This arm joins a palletizing robot's shoulder and elbow. Datum: shoulder axis; x forward, y across, z up the arm, in mm. 300 a year.
- Shoulder reducer output at y 42: recess Ø268 × 7, fifteen M16 (twelve at radius 116, three at 84). Its case reaches y 0 at Ø395 and y 30 at Ø350. Peak 17 kN m.
- Elbow reducer output at z 1300, y −47: recess Ø216 × 8, twelve M16 at radius 90. Peak 12 kN m.
- Crank journal at z 1300, y 95: pilot Ø50 × 12, six M12 on Ø94.
- Balancer pin Ø48 at x −188, z −30, face y 148, four M5 on Ø67; 30 kN at y 70.
- Shoulder buffers press at radius 205–245, at 36° (144 kN, y −33 to 47, face leaning 9° from the radius towards x) and 113° (106 kN, y −33 to 27) from x.
- Elbow buffer: x 17, z 1112, y −100 to −40; 106 kN.
- Both outputs hold grease, with M10×1 ports.
- Conduit clamps at x 15, z 330 and 900, y 153: M6, 74 apart.
- Ø8 zero pins at x 0, z 253 and x 205, z 1272.

Between the two reducers the arm is a closed box, about 248 mm wide and 182 deep with walls of 10 to 12 mm, because it must take bending and twist together. The shoulder's peak gives 17 kN m / 620 cm³ = 27 MPa in bending. A crash into the front buffer gives more: 144 kN × 0.225 m = 32 kN m, or 52 MPa, still far below the iron's yield of about 250 MPa.

Ductile iron, sand cast, makes the box, hubs and stop lugs in one piece. The hollow's core is held through two oval windows in the near wall. They lie near the middle of the width, where bending stress is low.

Output screws go in from the far side, through a dish at each hub. The shoulder end is stepped back to y 54 to clear the reducer's case. At the elbow a 16 mm cast wall closes the grease room, so the journal's seat stays dry.

Two heels and a lug under the elbow meet the buffers directly, so the buffers' screws carry no crash load. A lug on the shoulder plate, 50 mm deep, holds the balancer's pin.

CAD program (build123d, mm):

```python
"""Lower arm."""

import math
from functools import cache
from typing import NamedTuple
from build123d import *

X = Vector(1, 0, 0)
Y = Vector(0, 1, 0)
LOWER_ARM = 1300
ROD_LEVER = (-188, -30)  # the balancer's pin on the lower arm
STOCK = 3  # machining stock on castings
DRAFT, DEEP_DRAFT = 1.5, 1.1
CORE_PRINT = 50
LEAD_IN = 0.8
RIM_BREAK = 1
RIM_RUN_OUT = 0.4
SPOT_FACE = 2
WIDE_PLAY = 0.15
PITCH = {3: 0.5, 4: 0.7, 5: 0.8, 6: 1, 8: 1.25, 10: 1.5, 12: 1.75, 16: 2, 20: 2.5, 24: 3}
TAP_DRILL = {3: 2.5, 4: 3.3, 5: 4.2, 6: 5, 8: 6.8, 10: 8.5, 12: 10.2, 16: 14, 20: 17.5, 24: 21}
CLEARANCE = {3: 3.4, 4: 4.5, 5: 5.5, 6: 6.6, 8: 9, 10: 11, 12: 13.5, 16: 17.5, 20: 22}
COUNTERBORE = {5: 9.5, 6: 11, 8: 14, 10: 18, 12: 20, 16: 26, 20: 40}


class Holes(NamedTuple):
    """Like holes, from their mouths along one way."""
    points: list
    along: Vector
    d: float
    depth: float
    tap: int = 0
    thread: float = 0
    pitch: float = 0
    recess: tuple = (0, 0)  # counterbore: across, deep
    countersink: float = 0
    reamed: bool = False
    broken: float = 0  # chamfer at the mouth
    countersunk: float = 0  # chamfer in the floor of the counterbore


class Seat(NamedTuple):
    """A machined round face of a casting, with the bores in it or the spigot that it crowns."""
    at: tuple
    along: Vector  # into the metal
    face: float  # diameter faced
    cored: float = 0  # diameter of the cast hole
    bores: tuple = ()  # (diameter, depth), widest first
    spigot: tuple = ()  # diameter, height
    rim: float = 0  # diameter of the boss, if a chamfer is cut round it


class Pad(NamedTuple):
    """A machined oblong face of a casting; its length lies along x."""
    at: tuple
    along: Vector
    length: float
    width: float


class Groove(NamedTuple):
    """The groove of an O-ring in a flat face."""
    at: tuple
    along: Vector  # into the metal
    bore: float
    cord: float


class Buffer(NamedTuple):
    """It stands on z = 0, with its length along x."""
    length: float
    width: float
    thick: float


class Reducer(NamedTuple):
    """Along z from the face of the case that seats on its housing."""
    flange_d: float
    spigot_d: float
    circle: float
    screws: int
    screw: int
    spigot: float
    flange: float
    body: float
    out: float
    rim: float
    carrier_d: float
    recess_d: float
    bore: float
    module: float
    sun: int
    planet: int
    pins: int
    width: float
    crank_d: float
    bolt: int
    cluster: tuple  # (radius, angle) of the output screws between two planets
    cord: float

    @property
    def seat_d(self):
        return self.spigot_d + WIDE_PLAY

    @property
    def ring_d(self):
        return self.recess_d + 3

    @property
    def crank_radius(self):
        return self.module * (self.sun + self.planet) / 2

    @property
    def ratio(self):
        return 1 + self.pins * self.planet / self.sun


def polar(radius, angle):
    return radius * math.cos(math.radians(angle)), radius * math.sin(math.radians(angle))


def ring(count, circle, first=0):
    return [polar(circle / 2, first + 360 * k / count) for k in range(count)]


def on_y(points, y, centre=(0, 0)):
    return [(centre[0] + u, y, centre[1] + v) for u, v in points]


def at_y(point, y):
    return point[0], y, point[1]


def clear(points, along, screw, depth, sunk=0):
    return Holes(points, along, CLEARANCE[screw], depth, recess=(COUNTERBORE[screw], sunk) if sunk else (0, 0))


def tapped(points, along, screw, thread, depth=0, pitch=0):
    return Holes(points, along, screw - pitch if pitch else TAP_DRILL[screw], depth or thread + 3 * PITCH[screw], screw, thread, pitch or PITCH[screw])


def plug_hole(points, along, depth):
    return tapped(points, along, 10, 12, depth, pitch=1)


def zero_hole(at, along, depth):
    """Each axis has two of these, which a pin joins when the axis stands at its zero."""
    return Holes([at], along, ZERO_PIN, depth, reamed=True)


def facing(at, way, x=None):
    """A place whose z points along way."""
    return Plane(at, x_dir=x or (Y if abs(way.X) > 0.9 else X), z_dir=way).location


def output_groove(reducer, face, along):
    """The groove in the shoulder of an output spigot whose end lies at face; its depth counts from the carrier's rim."""
    return Groove(tuple(Vector(face) + along * reducer.rim), along, reducer.ring_d, OUTPUT_CORD)


def output_screws(reducer):
    return [polar(r, a + middle) for middle in (60, 180, 300) for r, a in reducer.cluster]


SHOULDER_RV = Reducer(395, 350, 372, 24, 12, 42, 40, 70, 82, 7, 286, 268, 60, 2, 18, 54, 52, 18, 44, 16, ((116, -22.5), (116, -7.5), (116, 7.5), (116, 22.5), (84, 0)), 4)
ELBOW_RV = Reducer(325, 270, 298, 24, 12, 42, 33, 47, 58, 8, 240, 216, 60, 1.5, 18, 54, 52, 16, 32, 16, ((90, -27), (90, -9), (90, 9), (90, 27)), 4)
RING_WIDTH, RING_DEPTH = 1.24, 0.78  # of O-ring grooves, in cords
OUTPUT_CORD, OUTPUT_GAP = 2.5, 0.3  # an output spigot seats on its end; its shoulder stands off the carrier's rim and holds an O-ring
SHORT_BUFFER = Buffer(60, 40, 36)
ZERO_PIN = 8
CLAMP_SCREWS = 74
HOUSING_D = 492
SHOULDER_SEAT_Y = -40
HEEL_ANGLES = (36, 113)
HEEL_LEAN = -9
HEEL_RADII = (205, 245)
HEEL_Y = 30
HEEL_MIDDLE = sum(HEEL_RADII) / 2
SHOULDER_ZERO = (0, 253)
CAP_CIRCLE = 67
CAP_SCREWS = ring(4, CAP_CIRCLE)
ARM_NEAR, ARM_FAR, ARM_WALL, ARM_EDGE = -35, 148, 11, 14
ARM_HUB_D, ARM_PLATE_D, ARM_HEAD_D, ARM_STEP_Y, ARM_PLATE_Y = 286, 310, 278, 54, 98  # the pattern parts at ARM_PLATE_Y
ARM_REAR, ARM_FRONT = ((-94, 100), (-ARM_HEAD_D / 2, LOWER_ARM)), ((167, 100), (132, 650), (ARM_HEAD_D / 2, LOWER_ARM))
ARM_ROOM = (220, 128)  # the hollow keeps so far from the shoulder and the elbow axis, but for its heel room, which runs in close to the shoulder plate
WINDOWS, WINDOW_SIZE, WINDOW_RIM = ((17, 482), (-2, 902)), (132, 74), 15
ARM_CLAMPS, ARM_CLAMP_Y = ((15, 330), (15, 900)), ARM_FAR + 5
SHOULDER_OUT_Y, SHOULDER_DISH_Y = SHOULDER_SEAT_Y + SHOULDER_RV.out, 109
ELBOW_SEAT_Y = -105
ELBOW_OUT_Y, ELBOW_DISH_Y, JOURNAL_Y, JOURNAL_SCREWS = ELBOW_SEAT_Y + ELBOW_RV.out, 6, 95, ring(6, 94)
HEAD = (0, LOWER_ARM)
ROD_PIN_D, ELBOW_BOSS_D = 48, 232
ELBOW_ROOM_D, ELBOW_ROOM_DEPTH, ELBOW_ROOM_WALL, ELBOW_PORT = 92, 12, 16, polar(85, 240)
LUG_FRONT = 17
LUG_DROP = 188
LUG_Y = -100
ELBOW_ZERO, EAR_Y, ZERO_BOSS_Y = (205, -28), (-33, -11), -40
ARM_GROOVES = {"shoulder": output_groove(SHOULDER_RV, (0, SHOULDER_OUT_Y, 0), Y), "elbow": output_groove(ELBOW_RV, at_y(HEAD, ELBOW_OUT_Y), Y)}
ARM_SEATS = {
    "shoulder": Seat((0, SHOULDER_OUT_Y, 0), Y, ARM_HUB_D + 8, 80, spigot=(SHOULDER_RV.recess_d - WIDE_PLAY, SHOULDER_RV.rim + OUTPUT_GAP)),
    "elbow": Seat(at_y(HEAD, ELBOW_OUT_Y), Y, ELBOW_BOSS_D + 8, 80, spigot=(ELBOW_RV.recess_d - WIDE_PLAY, ELBOW_RV.rim + OUTPUT_GAP)),
    "journal": Seat(at_y(HEAD, JOURNAL_Y), -Y, 124, 44, ((50, 14),)),
    "rod pin": Seat(at_y(ROD_LEVER, ARM_FAR), -Y, 90, 0, ((ROD_PIN_D, ARM_FAR - ARM_PLATE_Y + 1),)),
}
ARM_HOLES = {
    "shoulder": clear(on_y(output_screws(SHOULDER_RV), SHOULDER_DISH_Y), -Y, 16, SHOULDER_DISH_Y - SHOULDER_OUT_Y, SPOT_FACE),
    "elbow": clear(on_y(output_screws(ELBOW_RV), ELBOW_DISH_Y, HEAD), -Y, 16, ELBOW_DISH_Y - ELBOW_OUT_Y, SPOT_FACE),
    "journal": tapped(on_y(JOURNAL_SCREWS, JOURNAL_Y, HEAD), -Y, 12, 25),
    "rod pin": tapped(on_y(CAP_SCREWS, ARM_FAR, ROD_LEVER), -Y, 5, 15),
    "drain": plug_hole([(0, SHOULDER_DISH_Y, 0)], -Y, 30),
    "elbow port": plug_hole(on_y([ELBOW_PORT], ELBOW_DISH_Y, HEAD), -Y, ELBOW_DISH_Y - ELBOW_OUT_Y),
    "shoulder zero": zero_hole(at_y(SHOULDER_ZERO, ZERO_BOSS_Y), Y, 10),
    "elbow zero": zero_hole(*on_y([ELBOW_ZERO], EAR_Y[1], HEAD), -Y, EAR_Y[1] - EAR_Y[0]),
    "clamps": tapped([p for at in ARM_CLAMPS for p in on_y([(s * CLAMP_SCREWS / 2, 0) for s in (-1, 1)], ARM_CLAMP_Y, at)], -Y, 6, 18, 18),
}


def side(y):
    """A sketch plane across the arm: its x is x, its y is the height."""
    return Plane.XZ.offset(-y)


def drafted(sketch, way, length, edge=0, draft=DRAFT, mode=Mode.ADD, bevel=0):
    """Draws a sketch from the parting with draft, and rounds or bevels the far edge."""
    solids = []
    for face in sketch.faces():
        solid = Solid.extrude_taper(face if face.normal_at().dot(way) > 0 else -face, way * length, draft)
        far = max(solid.faces().filter_by(GeomType.PLANE), key=lambda f: f.center().dot(way))
        solids.append(solid.fillet(edge, far.edges()) if edge else solid.chamfer(bevel, None, far.edges()) if bevel else solid)
    add(solids, mode=mode)


def both_ways(sketch, down, up, edge=0, way=Y, mode=Mode.ADD):
    """Draws a sketch from the parting into drag and cope."""
    drafted(sketch, -way, down, edge, DEEP_DRAFT, mode)
    drafted(sketch, way, up, edge, DEEP_DRAFT, mode)


def boss(at, way, d, length, edge=0, draft=DEEP_DRAFT, mode=Mode.ADD):
    """A round boss or pocket that narrows from d as it is drawn."""
    end = d / 2 - length * math.tan(math.radians(draft))
    add(spun([(0, 0), (d / 2, 0), (end, length), (0, length)], {2: edge} if edge else None).moved(facing(at, way)), mode=mode)


def cored(blank, cores):
    with BuildPart() as casting:
        add(blank)
        add(cores, mode=Mode.SUBTRACT)
    return casting.part


def spun(points, rounds=None):
    """A solid of revolution about z through (radius, z); rounds gives radii for the corners by their number."""
    face = Face(Wire.make_polygon([(r, 0, z) for r, z in points]))
    for k, radius in (rounds or {}).items():
        face = face.fillet_2d(radius, [face.vertices().sort_by_distance((points[k][0], 0, points[k][1]))[0]])
    return Solid.revolve(face, 360, Axis.Z)


def hole_cutter(holes):
    points = [(holes.d / 2, holes.depth), (0, holes.depth), (0, -1)]
    mouth = lambda r: [(r + holes.broken + 1, -1), (r, holes.broken)] if holes.broken else [(r, -1)]
    if holes.tap:
        ends = [(holes.tap / 2, holes.thread), (holes.d / 2, holes.thread)] if holes.thread < holes.depth else []
        points[0] = points[0] if ends else (holes.tap / 2, holes.depth)
        return spun([*points, *mouth(holes.tap / 2), *ends])
    if holes.recess[0]:
        r, deep = holes.recess[0] / 2, holes.recess[1]
        floor = [(holes.d / 2 + holes.countersunk, deep), (holes.d / 2, deep + holes.countersunk)] if holes.countersunk else [(holes.d / 2, deep)]
        return spun([*points, *mouth(r), (r, deep), *floor])
    if holes.countersink:
        return spun([*points, (holes.countersink / 2 + 1, -1), (holes.d / 2, (holes.countersink - holes.d) / 2)])
    return spun([*points, *mouth(holes.d / 2)])


def drill(*patterns):
    cutters = [(hole_cutter(holes), holes) for holes in patterns]
    add([cutter.moved(facing(p, holes.along)) for cutter, holes in cutters for p in holes.points], mode=Mode.SUBTRACT)


def machine(*cuts, stock=STOCK):
    """Takes the stock off seats and pads; each bore and spigot gets its lead-in, each rim its chamfer."""
    over = -stock - 1
    for cut in cuts:
        if isinstance(cut, Pad):
            cutter = Solid.make_box(cut.length, cut.width, -over, Plane((-cut.length / 2, -cut.width / 2, over)))
        elif cut.spigot:
            r, height = cut.spigot[0] / 2, cut.spigot[1]
            cutter = spun([(0, over), (cut.face / 2, over), (cut.face / 2, height), (r, height), (r, LEAD_IN), (r - LEAD_IN, 0), (0, 0)])
        else:
            mouth = cut.face / 2 or cut.bores[0][0] / 2 + LEAD_IN
            points, depth = [(0, over), (mouth, over), (mouth, 0)], LEAD_IN if cut.bores else 0
            if cut.bores and cut.face:
                points.append((cut.bores[0][0] / 2 + LEAD_IN, 0))
            for d, deep in cut.bores:
                points, depth = [*points, (d / 2, depth), *([(d / 2, deep)] if deep > depth else [])], deep
            cutter = spun([*points, (0, depth)])
        add(cutter.moved(facing(cut.at, cut.along)), mode=Mode.SUBTRACT)
        if isinstance(cut, Seat) and cut.rim:
            inner, outer = cut.rim / 2 - RIM_BREAK, cut.rim / 2 + RIM_RUN_OUT
            add(spun([(inner - 1, -1), (outer, -1), (outer, outer - inner)]).moved(facing(cut.at, cut.along)), mode=Mode.SUBTRACT)


def sink(groove):
    inner, outer, deep = groove.bore / 2, groove.bore / 2 + RING_WIDTH * groove.cord, RING_DEPTH * groove.cord
    add(spun([(inner, 0), (inner, deep), (outer, deep), (outer, 0)]).moved(facing(groove.at, groove.along)), mode=Mode.SUBTRACT)


def tangent(point, centre, d, sign):
    """Where a line from the point touches the circle; sign chooses the side."""
    away = math.degrees(math.atan2(point[1] - centre[1], point[0] - centre[0]))
    u, v = polar(d / 2, away + sign * math.degrees(math.acos(d / 2 / math.dist(point, centre))))
    return centre[0] + u, centre[1] + v


def sector(radii, start, end):
    """A stretch of a ring between two angles."""
    with BuildSketch() as stretch:
        with BuildLine():
            arcs = [CenterArc((0, 0), r, start, end - start) for r in radii]
            for t in (0, 1):
                Line(*(arc @ t for arc in arcs))
        make_face()
    return stretch.sketch


def heel_face(angle):
    """In a sketch about the shoulder axis: its x runs outward along the heel's front face."""
    return Rot(0, 0, angle) * Pos(HEEL_MIDDLE, 0) * Rot(0, 0, HEEL_LEAN)


@cache
def lower_arm_blank():
    front, rear = HEEL_ANGLES
    depth = ARM_PLATE_Y - ARM_NEAR
    with BuildPart() as arm:
        with BuildSketch(side(ARM_PLATE_Y)) as outline:
            with BuildLine():
                Line(*ARM_REAR)
                ThreePointArc(*ARM_FRONT)
                ThreePointArc(ARM_REAR[1], (0, LOWER_ARM + ARM_HEAD_D / 2), ARM_FRONT[2])
                Polyline(ARM_REAR[0], (-82, -20), tangent(ARM_FRONT[0], (0, 0), ARM_HUB_D - 20, -1), ARM_FRONT[0])
            make_face()
        both_ways(outline.sketch, depth, ARM_FAR - ARM_PLATE_Y - 1, ARM_EDGE)
        with BuildSketch(side(ARM_PLATE_Y)) as heel:
            add(sector((HEEL_RADII[0] - 20, HEEL_RADII[1] + 2), front - 5, front + 20))
            with Locations(heel_face(front - 0.5)):
                Rectangle(HOUSING_D, 60, align=(Align.CENTER, Align.MAX), mode=Mode.SUBTRACT)
        drafted(heel.sketch, -Y, depth, draft=DEEP_DRAFT)
        drafted(side(HEEL_Y) * sector((HEEL_RADII[0] - 20, HEEL_RADII[1] - 1), rear - 10, rear + 0.3), -Y, HEEL_Y - ARM_NEAR, draft=DEEP_DRAFT)
        drafted(side(ARM_NEAR) * sector((HEEL_RADII[0] - 25, HEEL_RADII[1] + 15), rear - 0.2, rear + 15), Y, HEEL_Y - ARM_NEAR + 6, 0, DEEP_DRAFT, Mode.SUBTRACT)
        boss((0, ARM_NEAR, 0), Y, 2 * HEEL_RADII[0] + 3, ARM_STEP_Y - ARM_NEAR, 6, mode=Mode.SUBTRACT)
        boss((0, ARM_PLATE_Y, 0), -Y, ARM_HUB_D, ARM_PLATE_Y - SHOULDER_OUT_Y + STOCK)
        with BuildSketch(side(ARM_PLATE_Y)) as plate:  # with the lug for the balancer
            Circle(ARM_PLATE_D / 2)
            with Locations(ROD_LEVER):
                Circle(50)
            fillet(plate.vertices().filter_by(lambda v: v.X < -100 and math.hypot(v.X, v.Y) < ARM_PLATE_D / 2 + 1), 60)
        drafted(plate.sketch, Y, ARM_FAR - ARM_PLATE_Y, 4, DEEP_DRAFT)
        boss(at_y(ROD_LEVER, ARM_FAR - 7), Y, 86, 7 + STOCK)
        boss(at_y(HEAD, ELBOW_OUT_Y - STOCK + 30), -Y, ELBOW_BOSS_D + 1, 30)
        boss(at_y(SHOULDER_ZERO, ZERO_BOSS_Y + 10), -Y, 28, 10, 2)
        with BuildSketch(side(ARM_NEAR + 7)) as window_rims:
            with Locations(*WINDOWS):
                SlotOverall(WINDOW_SIZE[0] + 2 * WINDOW_RIM, WINDOW_SIZE[1] + 2 * WINDOW_RIM, rotation=90)
        drafted(window_rims.sketch, -Y, 10, 2.5)
        with BuildSketch(side(ARM_NEAR + 1)) as stop_lug:
            low, high = (LOWER_ARM - LUG_DROP + s * (SHORT_BUFFER.width / 2 + 1) for s in (-1, 1))
            Polygon((-50, low), (LUG_FRONT + 0.7, low), (LUG_FRONT + 0.7, high), (-28, high), align=None)
            fillet(stop_lug.vertices(), 5)
        drafted(stop_lug.sketch, -Y, ARM_NEAR + 1 - LUG_Y, 3, DEEP_DRAFT)
        with BuildSketch(side(EAR_Y[1])) as ear:
            with Locations((ELBOW_ZERO[0] - 40, LOWER_ARM + ELBOW_ZERO[1])):
                SlotCenterToCenter(80, 36)
        drafted(ear.sketch, -Y, EAR_Y[1] - EAR_Y[0], 2)
        with BuildSketch(side(ARM_CLAMP_Y - 12)) as clamp_pads:
            with Locations(*ARM_CLAMPS):
                SlotOverall(102, 36)
        drafted(clamp_pads.sketch, Y, 12, 2)
        # The dish for the reducer screws, and the grease rooms in hub and head
        boss((0, ARM_FAR, 0), -Y, 274, ARM_FAR - SHOULDER_DISH_Y, 4, DRAFT, Mode.SUBTRACT)
        boss((0, SHOULDER_OUT_Y - STOCK, 0), Y, 122, 41, 15, DRAFT, Mode.SUBTRACT)
        boss(at_y(HEAD, ELBOW_OUT_Y - STOCK), Y, ELBOW_ROOM_D, ELBOW_ROOM_DEPTH + STOCK, 8, DRAFT, Mode.SUBTRACT)
    return arm.part


@cache
def lower_arm_cores():
    """The hollow, whose prints make the windows; the dish for the elbow's screws; and the dry room in the journal's boss"""
    floor, roof = ARM_NEAR + ARM_WALL, ARM_FAR - ARM_WALL
    with BuildPart() as hollow:
        with BuildSketch(side(ARM_PLATE_Y)) as room:
            with BuildLine():
                rear, front = [(x + ARM_WALL, z) for x, z in ARM_REAR], [(x - ARM_WALL - 1, z) for x, z in ARM_FRONT]
                ThreePointArc(*front)
                Polyline(front[0], *rear, front[2])
            make_face()
            with Locations(HEAD):
                Circle(ARM_ROOM[1], mode=Mode.SUBTRACT)
            Circle(ARM_ROOM[0], mode=Mode.SUBTRACT)
            fillet(room.vertices(), 15)
        both_ways(room.sketch, ARM_PLATE_Y - floor, roof - ARM_PLATE_Y, 10)
        with BuildSketch(side(ARM_PLATE_Y)) as heel_room:
            Polygon((-76, 90), (146, 90), (136, 260), (-82, 260), align=None)
            Circle(ARM_PLATE_D / 2 - 2, mode=Mode.SUBTRACT)
            fillet(heel_room.vertices(), 10)
        both_ways(heel_room.sketch, ARM_PLATE_Y - ARM_STEP_Y - ARM_WALL - 1, roof - ARM_PLATE_Y - 2, 8)
        with BuildSketch(side(floor)) as backing:  # of the stop lug
            with Locations((-15, 1130)):
                RectangleRounded(110, 120, 8)
        drafted(backing.sketch, Y, ARM_WALL, 4, mode=Mode.SUBTRACT)
        drafted(side(floor) * sector((HEEL_RADII[0], HEEL_RADII[1] + 25), HEEL_ANGLES[1] - 10, HEEL_ANGLES[1] + 5), Y, HEEL_Y + 16 - floor, mode=Mode.SUBTRACT)
        with BuildSketch(side(floor + 2)) as windows:
            with Locations(*WINDOWS):
                SlotOverall(*WINDOW_SIZE, rotation=90)
        drafted(windows.sketch, -Y, ARM_WALL + 5 + CORE_PRINT)
    with BuildPart() as dry_room:
        floor, top = ELBOW_OUT_Y + ELBOW_ROOM_DEPTH + ELBOW_ROOM_WALL, JOURNAL_Y - 32
        boss(at_y(HEAD, floor + 15), -Y, ELBOW_ROOM_D, 15, 10)
        boss(at_y(HEAD, floor + 15), Y, ELBOW_ROOM_D, top - floor - 15, 20)
        boss(at_y(HEAD, top), Y, ARM_SEATS["journal"].cored + 1, ARM_FAR - 1 + CORE_PRINT - top)
    with BuildPart() as dish:
        boss(at_y(HEAD, ARM_FAR - 1), -Y, 229, ARM_FAR - 1 - ELBOW_DISH_Y, 6)
        boss(at_y(HEAD, ARM_FAR - 1), Y, 229, CORE_PRINT)
        boss(at_y(HEAD, ELBOW_DISH_Y), Y, 123, JOURNAL_Y + STOCK - ELBOW_DISH_Y, mode=Mode.SUBTRACT)
        add(dry_room.part, mode=Mode.SUBTRACT)
    return [hollow.part, dish.part, dry_room.part]


casting = cored(lower_arm_blank(), lower_arm_cores())
with BuildPart() as arm:
    add(casting)
    machine(*ARM_SEATS.values())
    for groove in ARM_GROOVES.values():
        sink(groove)
    drill(*ARM_HOLES.values())

result = arm.part
```
